- Carries the spinning half of a drone's lift motor in two ball bearings.
- All heights in mm from the lower bearing's lower face, upward.
- Bearings, 15 bore: 0 to 9 and 36 to 45. A loose sleeve between them spaces the inner rings.
- Below the lower bearing: a 1 mm shim, then a standard 15 mm circlip.
- Rotor bell, aluminium, 16 mm bore: 45 to 66. It must never come off.
- Propeller plate on the bell: 4.76 thick, with a 20.1 mm hole to be centred on the shaft. The blades sweep just above it.
- A cover closes the space 8.3 below the datum.
- Axial load 255 N, away from the bearings on half the motors and toward them on the rest. Drive torque goes from bell to propeller without passing through the shaft.
- 2,500 rpm at most; 16,000 a year.

With no drive torque to carry, the shaft only has to run true and keep the rotor on. A head at the top does the second job: where thrust pulls away from the bearings, the bell bears on the head and the circlip bears on the shim. The press fit need not hold that load. On the groove's 0.35 mm shoulder, 255 N make about 16 MPa.

The head is 19.9 mm across and 4 high. It centres the propeller plate and stays below its top.

The bearing length is 15 mm across. A short cone leads up to 16.05 mm, which presses into the bell by 0.05. The larger seat passes nothing but the bell, so the bearings slide on from below without scraping it.

The shaft is turned from stainless 420 bar, hardened to 48 HRC and ground on both seats. The circlip groove is 14.3 mm across and 1.1 wide. The lower end is chamfered and stops 3.9 mm below the datum, clear of the cover.

The model, in build123d:

```python
"""Motor shaft. The brief's datum, the lower bearing's lower face, is at z = 52 here."""

from build123d import *

SHAFT_D = 15
BEARING_W = 9
BEARING_Z = (52, 88)
HUB_TOP = BEARING_Z[1] + BEARING_W
SHAFT_END = 48.1
SHAFT_FIT = 16
SHAFT_HEAD = 20
CLIP_Z = 50
PRESS = 0.05
BELL_TOP = 118


def shaft_profile():
    r, fit, head = SHAFT_D / 2, (SHAFT_FIT + PRESS) / 2, SHAFT_HEAD / 2 - 0.05  # groove for DIN 471 15 x 1
    return [(0, SHAFT_END), (r - 0.5, SHAFT_END), (r, SHAFT_END + 0.6), (r, CLIP_Z), (7.15, CLIP_Z), (7.15, CLIP_Z + 1.1), (r, CLIP_Z + 1.1),
            (r, HUB_TOP + 0.5), (fit, HUB_TOP + 2), (fit, BELL_TOP), (head, BELL_TOP), (head, BELL_TOP + 4), (0, BELL_TOP + 4)]


with BuildPart() as shaft:
    with BuildSketch(Plane.XZ):
        Polygon(*shaft_profile(), align=None)
    revolve(axis=Axis.Z)

result = shaft.part
```
